One shaft turns both elevators of a model airplane's foreplane and is also their hinge. It lies in view and should be orange. Positions are from the airplane's centre line.

- Bearings: two bushes for a 4 mm shaft, from 16 to 22 mm out on each side, and a blind bore of 4.2 mm in each tip plate, from 168 to 171.2 mm out.
- Lever: 9 mm to starboard, with a 1.5 mm cross-pin that lies fore and aft when the elevators are neutral.
- Elevators: from 34 to 167 mm out on each side, each with a 1.5 mm cross-pin 100.5 mm out. At neutral their pins are tilted 2.5° from the lever's, to match the foreplane's incidence.
- Torque at the lever: 0.3 N·m peak, shared by both sides. Air load in flight is about 0.02 N·m in all; twist under it should stay below 0.5°.
- 1,500 a year.

The bearings fix the diameter at 4 mm, so the question is whether a light metal is stiff enough. The port pin is the farther one, 110 mm from the lever. In 6061-T6, with 0.01 N·m a side, the twist there is 10 × 110 / (26,000 × 25) = 0.0017 rad, or 0.1°. Even at the peak of 0.15 N·m a side it is about 1.5°. Steel would only add weight.

The peak shear stress, if one side took all of it, is 16 × 300 / (π × 4³) = 24 MPa in the full section. The cross-holes raise that, but there is ample margin.

Drawn bar already has the right diameter, so the rod is only sawn, to 341.4 mm. Each end enters its tip plate by 2.7 mm and stops 0.5 mm short of the bottom, so it can't bind.

All three 1.5 mm holes are drilled in one jig, the outer two at 2.5° to the lever's. The jig thus sets both elevators to the same angle. Anodising gives the orange, and a hard skin where the rod turns in its bearings.

CAD program (build123d, mm):

```python
"""Torque rod."""

from build123d import *

CANARD_HALF = 168
ELEVATOR_X = 34
ROD_D = 4
INCIDENCE = 2.5
TIP_HOLE = 3.2
Z_OFFSET = 3
NOSE_ARM_X = 12
ELEVATOR_L = CANARD_HALF - 0.9 - ELEVATOR_X
ELEVATOR_PIN_X = ELEVATOR_X + ELEVATOR_L / 2
ROD_HALF, LEVER_X = CANARD_HALF + TIP_HOLE - 0.5, NOSE_ARM_X - Z_OFFSET
LEVER_PIN_D = 1.5

with BuildPart() as part:
    Cylinder(ROD_D / 2, 2 * ROD_HALF, rotation=(0, 90, 0))
    with Locations((LEVER_X, 0, 0)):
        Cylinder(LEVER_PIN_D / 2, ROD_D, rotation=(90, 0, 0), mode=Mode.SUBTRACT)
    with Locations((ELEVATOR_PIN_X, 0, 0), (-ELEVATOR_PIN_X, 0, 0)):
        Cylinder(LEVER_PIN_D / 2, ROD_D + 1, rotation=(90 + INCIDENCE, 0, 0), mode=Mode.SUBTRACT)

result = part.part
```
